A drone motor's shaft runs in two small ball bearings. At its upper end a screw has to clamp the stack of inner rings, and this part passes the screw's force to the uppermost ring.
- Bearing: 8 mm bore, inner ring 11.5 mm outside; the outer ring must not be touched.
- The shaft ends 0.6 mm below the ring's face, and that gap has to stay open so that the rings are really clamped.
- Screw: M4 with a 7.6 mm button head, tightened to about 2 kN.
- All of it turns at up to 6000 rpm inside a fixed 16 mm hole.
- Outdoor air, -10 to 40 °C.
- 400 a year.

The screw's head is smaller than the bearing's bore, so something stiff has to bridge from one to the other. A plain turned ring of 303 stainless does it, bored and parted off in one go; being round, it adds very little imbalance.

It is 11 mm outside. That covers the inner ring from 8 to 11 mm, where 2 kN over 45 mm² is 45 MPa, and stays 0.25 mm inside the ring's edge, away from the outer ring. The fixed hole is 2.5 mm away all round.

The bore is 4.2 mm for the M4 screw. At 1.5 mm thick, the shear under the head's edge is 2000 / (π × 7.6 × 1.5) = 56 MPa. The underside is flat, so the ring rests on the bearing and the 0.6 mm gap over the shaft stays open.

CAD program (CadQuery, mm):

```python
"""Shaft washer."""

import cadquery as cq

INNER_SPACER_D = 11
SHAFT_WASHER_T = 1.5

result = (
    cq.Workplane("XY")
    .circle(INNER_SPACER_D / 2)
    .circle(4.2 / 2)
    .extrude(SHAFT_WASHER_T)
)
```
